An upper suspension link ends in a ball joint between the two side frames of a rover. We need the piece that fills the space from that ball to the frame and holds the two together.

The ball's outer face is 17.5 mm from the rover's middle and the frame's inner face is at 26. An M3 stud stands 4 mm out of the ball. From the other side an M3 screw comes through the frame and reaches 3.5 mm inside it.

The link's eye is 10 mm in diameter and 3 wide, with 0.5 mm chamfers. It swings up to 30 degrees about the ball's centre, which is 3.5 mm from the ball's face, and must not touch. The link pulls with about 65 N under the full driving torque. Eight a year.

The space is 8.5 mm long, with a thread arriving from each end. One M3 thread right through takes both: 4 mm of stud, 3.5 mm of screw, and 1 mm left between them, so both can be drawn up tight.

The diameter comes from the swinging eye. At 30 degrees its edge dips past the ball's face about 3.1 mm from the stud's axis. A sleeve of 5.5 mm leaves roughly 0.3 mm there, and still has 1.25 mm of wall round the thread.

With 65 N on it, 6061 bar is ample. The piece is sawn, faced to length and tapped. Its length sets where the ball sits, so the two faces matter more than the outside.

CAD program (CadQuery, mm):

```python
"""Link sleeve. z = 0 is the ball's outer face, 17.5 mm from the rover's middle; z runs outward to the frame."""

import cadquery as cq

LEAD = 0.3  # chamfer of shaft ends, bores and seats
BALL_W = 7
UPPER_X = 14
FRAME_X = 26
LINK_SPACER_D = 5.5

LINK_SLEEVE_L = FRAME_X - UPPER_X - BALL_W / 2

spacer = (
    cq.Workplane("XY")
    .circle(LINK_SPACER_D / 2)
    .extrude(LINK_SLEEVE_L)
    .edges("%CIRCLE")
    .chamfer(LEAD)
    .faces(">Z")
    .workplane(origin=(0, 0, LINK_SLEEVE_L))
    .hole(3)
)

result = spacer
```
